Water leaves a grinder's 25 litre tank through a solenoid valve that hangs from the tank's floor, and this fitting joins the two. The floor is stainless sheet, 2 mm thick, with an 18.3 mm hole; the valve has a G1/4 male thread, 10 mm long, and weighs 180 g. The tank should empty completely, the joint must stay tight while the machine shakes and when the valve is changed with a spanner, and 120 fittings are needed a year.

The fitting is welded to the tank, so it is turned from the same 304 stainless steel. The seam then resists rust as the sheet does, once the heat tint of welding is pickled off.

A spigot of 18 mm centres it in the floor's hole. The spigot is 2 mm long, as thick as the sheet, so it ends flush inside and leaves no rim to hold back water. Below the floor the body is 28 mm in diameter and 14 mm long. Its shoulder lies against the sheet and gives a round seam that can be reached from outside.

The G1/4 thread runs right through, 16 mm in all, and takes the valve's 10 mm with room to tighten. It is a parallel thread and doesn't seal by itself, so a bonded sealing washer for G1/4 goes between the valve's hexagon and the flat lower end of the body, a new one at each change of valve. The washer is about 2 mm thick and leaves 8 mm of thread engaged. About 7 mm of wall round the thread keeps it round through welding and takes the spanner's torque.

The part in FreeCAD (millimetres):

```python
"""Drain boss."""

import FreeCAD as App
import Part
from FreeCAD import Vector

G14 = 13.16  # pipe thread G1/4
TANK_T = 2
BODY_D = 28
NECK_D = 18
DEPTH = 14
EDGE = 0.5


def make_drain_boss():
    body = Part.makeCylinder(BODY_D / 2, DEPTH, Vector(0, 0, -DEPTH))
    neck = Part.makeCylinder(NECK_D / 2, TANK_T)
    boss = body.fuse(neck).removeSplitter()

    # outside corners are chamfered, the corner between body and neck stays sharp
    rims = [
        e for e in boss.Edges
        if isinstance(e.Curve, Part.Circle)
        and (e.Curve.Radius > NECK_D / 2 + 0.1 or e.Curve.Center.z > TANK_T / 2)
    ]
    boss = boss.makeChamfer(EDGE, rims)

    hole = Part.makeCylinder(G14 / 2, DEPTH + TANK_T + 2, Vector(0, 0, -DEPTH - 1))
    return boss.cut(hole)


result = make_drain_boss()
Part.show(result)
```
